Heights below are in mm from the underside of this gear, the second of four reductions in a servo.

It spins on a fixed 1.5 pin. The pin's foot is held by a round hood 5.6 across, which rises inside the gear's space and ends at 3.7 in a 3.1 face that carries the gear. A fixed boss above begins at 8.0; allow 0.2 of end play.

It is driven by a pinion of 10 teeth, module 0.3, 20°, shift +0.55, addendum 1.4 modules, at 9.0 centres, up to height 1.6. It drives a wheel of 35 teeth, module 0.4, 25°, shift -0.35, addendum 0.8 modules, at 9.0 centres, between 5.6 and 7.8. That wheel reaches to 1.7 from our axis. Below it the same gear's pinion goes on down to 1.9, over the rim of our wheel, and reaches to 5.4 from our axis; under that a nose 3.2 across goes down to 1.6 and reaches to 7.4. Under us, the driving gear's own wheel ends at -0.5 and the hood's foot, 8.2 across, at -0.4. Backlash is 0.05 and 0.04, shared.

Torque 0.05 N m, about 500 rpm, greased, up to 60 °C in damp air. We build 500,000 a year.

The hood stands where a gear would normally have its bore, so the hub is made hollow: 6.2 mm across and 3.7 mm deep, fitting over the hood with 0.3 mm a side. The hub is 8.4 mm outside, which leaves a wall of 1.1 mm.

The wheel at the bottom has 60 - 10 = 50 teeth and is 1.4 mm thick. Lifted by its 0.2 mm of end play, its rim just touches the nose of the driven gear at 1.6 mm, which is free to lift too, and stays 0.3 mm under that gear's pinion teeth. The pinion has 45 - 35 = 10 teeth. The hub stops at 4.8 mm, 0.8 mm under the driven wheel that passes over it, and the pinion goes on to 7.8 mm. That leaves 4.1 mm of 1.54 mm bore on the pin.

A pinion tooth carries 0.05 / 0.002 = 25 N; over 2.2 mm at module 0.4 that is 28 MPa, or roughly twice that with the form factor. In heat and damp this calls for PA6-GF30, injection moulded. Three gates in sunk wells feed the wheel's underside beside the hollow.

The model, in FreeCAD:

```python
"""Second gear."""

import math
import FreeCAD as App
import Part
from FreeCAD import Vector

ROOT_R = 0.35  # inside corners
# module, pinion, wheel, angle, shift, pinion_addendum, wheel_addendum, backlash
STAGES = [(0.25, 10, 62, 20, 0.7, 1.5, 0.55, 0.05), (0.3, 10, 50, 20, 0.55, 1.4, 0.65, 0.05),
          (0.4, 10, 35, 25, 0.35, 1.25, 0.8, 0.04), (0.4, 16, 41, 20, 0.1, 1.1, 0.9, 0.03)]
ROOT_CLEARANCE = 0.25  # modules
GEAR2_FACE = 1.4
GEAR2_HUB_H = 4.8
GEAR2_H = 7.8
GEAR2_HUB_D = 8.4
GEAR2_HOLLOW_D, GEAR2_HOLLOW_H = 6.2, 3.7
GATES = 3
GEAR2_GATE_R = 4.6
GATE_WELL_D = 1.6
GATE_WELL = 0.3
GEAR_BORE = 1.54
PIN_MOUTH = 0.15


def slope(degrees):
    return math.tan(math.radians(degrees))


def polar(radius, radians):
    return Vector(radius * math.cos(radians), radius * math.sin(radians), 0)


def peg(d, z0, z1, draft, at=Vector(0, 0, 0)):
    """A round boss or hole, d across at z0 and narrowing toward z1."""
    height = z1 - z0
    return Part.makeCone(d / 2, d / 2 - height * slope(draft), height, at + Vector(0, 0, z0))


def teeth(module, angle, backlash, count, shift, addendum, mate_addendum):
    """Spur teeth with involute flanks and round roots, thinned by half the backlash. A tooth lies on +x."""
    angle = math.radians(angle)
    pitch_r, step = module * count / 2, 2 * math.pi / count
    base_r = pitch_r * math.cos(angle)
    tip_r = pitch_r + module * addendum
    root_r = pitch_r - module * (mate_addendum + ROOT_CLEARANCE)
    thick = module * (math.pi / 2 + 2 * shift * math.tan(angle)) - backlash / 2

    def half(r):
        roll = math.acos(min(base_r / r, 1))
        return thick / (2 * pitch_r) + math.tan(angle) - angle - math.tan(roll) + roll

    foot_r = max(base_r, root_r + 0.3 * module)
    flank = [foot_r, (foot_r + tip_r) / 2, tip_r]
    edges = []
    for k in range(count):
        a = k * step
        rise = [polar(r, a - half(r)) for r in flank]
        fall = [polar(r, a + half(r)) for r in flank[::-1]]
        edges += [Part.Arc(*rise).toShape(),
                  Part.LineSegment(rise[-1], fall[0]).toShape(),
                  Part.Arc(*fall).toShape(),
                  Part.Arc(fall[-1], polar(root_r, a + step / 2), polar(foot_r, a + step - half(foot_r))).toShape()]
    return Part.Face(Part.Wire(edges))


def pinion_teeth(number):
    module, pinion, wheel, angle, shift, pinion_addendum, wheel_addendum, backlash = STAGES[number]
    return teeth(module, angle, backlash, pinion, shift, pinion_addendum, wheel_addendum)


def wheel_teeth(number):
    module, pinion, wheel, angle, shift, pinion_addendum, wheel_addendum, backlash = STAGES[number]
    return teeth(module, angle, backlash, wheel, -shift, wheel_addendum, pinion_addendum)


def circles(shape, z, d0, d1):
    """The full circles at height z whose diameter lies between d0 and d1."""
    return [e for e in shape.Edges
            if isinstance(e.Curve, Part.Circle) and e.isClosed()
            and abs(e.Curve.Center.z - z) < 0.001 and d0 < 2 * e.Curve.Radius < d1]


def pin_bore(z0, z1):
    bore = Part.makeCylinder(GEAR_BORE / 2, z1 - z0, Vector(0, 0, z0))
    mouth = peg(GEAR_BORE + 2 * PIN_MOUTH, z0, z0 + PIN_MOUTH + 0.05, 45)
    return [bore, mouth]


def gate_wells(radius):
    return [peg(GATE_WELL_D, 0, GATE_WELL, 20, polar(radius, 2 * math.pi * k / GATES)) for k in range(GATES)]


gear = wheel_teeth(1).extrude(Vector(0, 0, GEAR2_FACE))
gear = gear.fuse(peg(GEAR2_HUB_D, GEAR2_FACE, GEAR2_HUB_H, 1)).removeSplitter()
gear = gear.makeFillet(0.4, circles(gear, GEAR2_HUB_H, 0, GEAR2_HUB_D))
pinion = pinion_teeth(2).extrude(Vector(0, 0, GEAR2_H - GEAR2_HUB_H))
gear = gear.fuse(pinion.translated(Vector(0, 0, GEAR2_HUB_H))).removeSplitter()
gear = gear.cut(peg(GEAR2_HOLLOW_D, 0, GEAR2_HOLLOW_H, 1))
gear = gear.makeFillet(ROOT_R, circles(gear, GEAR2_FACE, 0, 2 * GEAR2_HUB_D) + circles(gear, GEAR2_HOLLOW_H, 0, GEAR2_HUB_D))
for tool in gate_wells(GEAR2_GATE_R) + pin_bore(GEAR2_HOLLOW_H, GEAR2_H):
    gear = gear.cut(tool)

result = gear
Part.show(result)
```
